Staff open a robot's back several times a month to reach its electronics. They need a cover that comes away without tools, and the heat has to get out through it.

From the centre of the opening:
- Opening: 395 mm wide, 530 mm high, in a white panel 5 mm thick. The cover should lie flush in it.
- Above, a fixed bracket begins 266 mm up.
- Four magnets behind the cover, at 185 mm either side, 252.5 mm below and 210 mm above the centre. Each pulls about 3 N on a small steel washer glued to the cover.
- Heat inside: about 30 W in normal work, with no fan.
- Nothing may stick out at the back for people to catch on.
- One cover a year, and light enough for the magnets.

The magnets pull only 12 N together, so weight decides the material: 5 mm paper-faced foam board, cut flat, the same thickness as the panel round it and so flush.

It measures 394 × 529 mm, 0.5 mm clear on every side, and stays 1.5 mm below the bracket.

With no fan, air must enter low and leave high. Two groups of twelve slots, each slot 70 × 6 mm, sit 165 mm below and above the centre. Each group opens about 49 cm², and the 330 mm between them gives the warm air its draught. Bridges of 8 mm between slots and 20 mm between columns keep the board stiff.

A handle would stick out, so there is a 22 mm finger hole instead, 28 mm above the opening's lower edge. Pulling there peels off the two lower magnets first, then the upper pair.

CAD program (FreeCAD, mm):

```python
"""Door."""

import FreeCAD as App
import Part
from FreeCAD import Vector

BOARD = 5
DOOR_W = 395
DOOR_H = 530
DOOR_GAP, FINGER_HOLE, FINGER_INSET = 0.5, 22, 28
VENT_L, VENT_W, VENT_PITCH, VENT_COUNT, VENT_RISE = 70, 6, (90, 14), (3, 4), 165


def holes(points, d):
    return [Part.makeCylinder(d / 2, BOARD, Vector(x, y, 0)) for x, y in points]


def slot(x, y):
    r = VENT_W / 2
    h = VENT_L / 2 - r
    wire = Part.Wire([
        Part.LineSegment(Vector(x - h, y - r, 0), Vector(x + h, y - r, 0)).toShape(),
        Part.Arc(Vector(x + h, y - r, 0), Vector(x + h + r, y, 0), Vector(x + h, y + r, 0)).toShape(),
        Part.LineSegment(Vector(x + h, y + r, 0), Vector(x - h, y + r, 0)).toShape(),
        Part.Arc(Vector(x - h, y + r, 0), Vector(x - h - r, y, 0), Vector(x - h, y - r, 0)).toShape(),
    ])
    return Part.Face(wire).extrude(Vector(0, 0, BOARD))


width = DOOR_W - 2 * DOOR_GAP
height = DOOR_H - 2 * DOOR_GAP
part = Part.makeBox(width, height, BOARD, Vector(-width / 2, -height / 2, 0))

vents = []
for rise in (-VENT_RISE, VENT_RISE):
    for i in range(VENT_COUNT[0]):
        for j in range(VENT_COUNT[1]):
            x = (i - (VENT_COUNT[0] - 1) / 2) * VENT_PITCH[0]
            y = rise + (j - (VENT_COUNT[1] - 1) / 2) * VENT_PITCH[1]
            vents.append(slot(x, y))
part = part.cut(vents)
part = part.cut(holes([(0, FINGER_INSET - DOOR_H / 2)], FINGER_HOLE))  # it peels off from below

result = part
Part.show(result)
```
